- Background: last piece of a rescue buoy's jet pump. It houses the impeller, straightens the jet and keeps fingers out.
- Datum: pump axis, z aft from the front of the motor carrier's flange (mm).
- Carrier: rear face z 4, outline 126 x 96 with 20 corners, spigot 88 across and 3 long, M5 bolts at ±55, ±22, channel 82 across.
- Motor's rotor: 50 across, to z 55, then tapering to 18 at z 70.
- Impeller: 60 across, hub z 79 to 99, blades end at z 97, 8000 rpm. Its nut and shaft end reach z 109, within 12 across.
- The outlet end rests in a rubber grommet of 59 bore, z 133 to 140.
- 13.5 l/s must give 120 N at rest.
- Openings under 8 mm, at least 40 from the blades, for children's fingers.
- Salt water, -10 to 55 °C; 1000 a year.

Thrust settles the outlet: 120 N from 13.5 kg/s needs a jet of 8.9 m/s, so about 1520 mm² of open area.

The passage narrows from 82 mm to 61.4 mm at the impeller, which leaves 0.7 mm at the blade tips, and to 54 mm at the outlet. Ten straight vanes take out the swirl and carry a hollow tail cone over the nut. A ring between cone and wall splits the outlet into two rows of slots, each 7.7 mm high. With vanes, ring and cone taken off, 1530 mm² stays open. The outlet lies at z 140, 43 mm behind the blades.

PP-GF30 is stiff enough at a 3 mm wall and doesn't corrode. Passage, vanes and ring all taper one way, so a plain core forms them without slides. The outlet end is 60 mm across, a light squeeze in the grommet, which steadies it.

The model, in FreeCAD:

```python
"""Jet nozzle."""

import math

import FreeCAD as App
import Part
from FreeCAD import Vector

PUMP_BOLT = (55, 22)
FLANGE = (126, 96, 20)
FLANGE_T = 4
DRAFT = 1
DUCT_R, DUCT_WALL, PILOT_H, PILOT_PLAY = 41, 3, 3, 0.3
CAN = (4, 52)
NECK_R = 9
IMPELLER_R = 30
IMPELLER_Z = 79
IMPELLER_L = 20
TIP_GAP = 0.7
VANES, VANE_T, VANE_FRONT, OUTLET_R, OUTLET_Z, SPOUT_L, CONE_R, CONE_L = 10, (1, 1.7), 103, 27, 140, 11, 10, 6  # as much area as a 44 mm bore
RING_R, RING_T, RING_L = 18.5, (1.2, 1.6), 16  # guard ring: slots of 7.7, 43 from the blades; ISO 13857 asks 40 behind 8 for children

ORIGIN, AXIS_Z = Vector(0, 0, 0), Vector(0, 0, 1)


def corners(x, y):
    return [(x, y), (-x, y), (-x, -y), (x, -y)]


def profile(*points):
    """Half section (radius, z) of a round piece."""
    return Part.Face(Part.makePolygon([Vector(r, 0, z) for r, z in points + points[:1]]))


def revolve(face):
    return face.revolve(ORIGIN, AXIS_Z, 360)


def pin(d, start, end, x=0, y=0):
    return Part.makeCylinder(d / 2, end - start, Vector(x, y, start))


def flange_outline(z, inset=0):
    length, width, r = FLANGE
    arcs = [Part.makeCircle(r - inset, Vector(x, y, z), AXIS_Z, 90 * i, 90 * i + 90)
            for i, (x, y) in enumerate(corners(length / 2 - r, width / 2 - r))]
    lines = [Part.makeLine(a.Vertexes[-1].Point, b.Vertexes[0].Point) for a, b in zip(arcs, arcs[1:] + arcs[:1])]
    return Part.Wire([edge for pair in zip(arcs, lines) for edge in pair])


def bolt_holes():
    return [pin(5.5, -2 * FLANGE_T, 3 * FLANGE_T, x, y) for x, y in corners(*PUMP_BOLT)]


PILOT_R = DUCT_R + DUCT_WALL
SOCKET_R, SOCKET_DEEP = PILOT_R + PILOT_PLAY, PILOT_H + 0.2
THROAT = [
    (DUCT_R, FLANGE_T + SOCKET_DEEP), (DUCT_R - 0.8, CAN[1] - 4), (IMPELLER_R + TIP_GAP + 0.25, IMPELLER_Z - 1),
    (IMPELLER_R + TIP_GAP, IMPELLER_Z + IMPELLER_L), (OUTLET_R + 0.2, OUTLET_Z - SPOUT_L), (OUTLET_R, OUTLET_Z),
]

floor, cone_front = THROAT[0][1], IMPELLER_Z + IMPELLER_L + 2
outside = [(r + DUCT_WALL, z) for r, z in THROAT[:0:-1]]

flange = Part.makeLoft([flange_outline(FLANGE_T),
                        flange_outline(2 * FLANGE_T, FLANGE_T * math.tan(math.radians(DRAFT)))], True, True)
flange = flange.cut(pin(2 * SOCKET_R + 2, FLANGE_T, 2 * FLANGE_T))
duct = revolve(profile((SOCKET_R + 0.3, FLANGE_T), (SOCKET_R, FLANGE_T + 0.4), (SOCKET_R - 0.05, floor), *THROAT, *outside, (PILOT_R, 13),
                       (PILOT_R + 2.4, 9.5), (PILOT_R + 2.5, 2 * FLANGE_T), (PILOT_R + 2.5, FLANGE_T)))

# Vanes take the swirl out of the jet; with the ring they keep fingers off the impeller
section = [Vector(0, s * t / 2, z) for s, t, z in ((1, VANE_T[0], VANE_FRONT), (1, VANE_T[1], OUTLET_Z), (-1, VANE_T[1], OUTLET_Z), (-1, VANE_T[0], VANE_FRONT))]
vane = Part.Face(Part.makePolygon(section + section[:1])).extrude(Vector(DUCT_R, 0, 0))
vane = vane.common(revolve(profile((NECK_R - 1, VANE_FRONT), *[(r + 1, z) for r, z in THROAT[3:]], (NECK_R - 1, OUTLET_Z))))
vanes = [vane.rotated(ORIGIN, AXIS_Z, i * 360 / VANES) for i in range(VANES)]
ring = revolve(profile(*[(RING_R + s * RING_T[k] / 2, OUTLET_Z - RING_L * (1 - k)) for s, k in ((-1, 0), (1, 0), (1, 1), (-1, 1))]))

# Tail cone, hollow for the impeller's nut
tip, rim = Vector(0, 0, OUTLET_Z + CONE_L), Vector(CONE_R, 0, OUTLET_Z)
sagitta = 14 - math.sqrt(14**2 - (tip.distanceToPoint(rim) / 2)**2)
crown = (tip + rim) * 0.5 + Vector(CONE_L, 0, CONE_R).normalize() * sagitta
inside = Part.makePolygon([tip, Vector(0, 0, OUTLET_Z + CONE_L - 2.5), Vector(6.2, 0, OUTLET_Z - 0.5), Vector(6.9, 0, cone_front),
                           Vector(NECK_R - 0.4, 0, cone_front), rim])
tail = revolve(Part.Face(Part.Wire(inside.Edges + [Part.Arc(rim, crown, tip).toShape()])))

nozzle = flange.multiFuse([duct, *vanes, ring, tail]).removeSplitter()
nozzle = nozzle.cut(bolt_holes())

result = nozzle
Part.show(result)
```
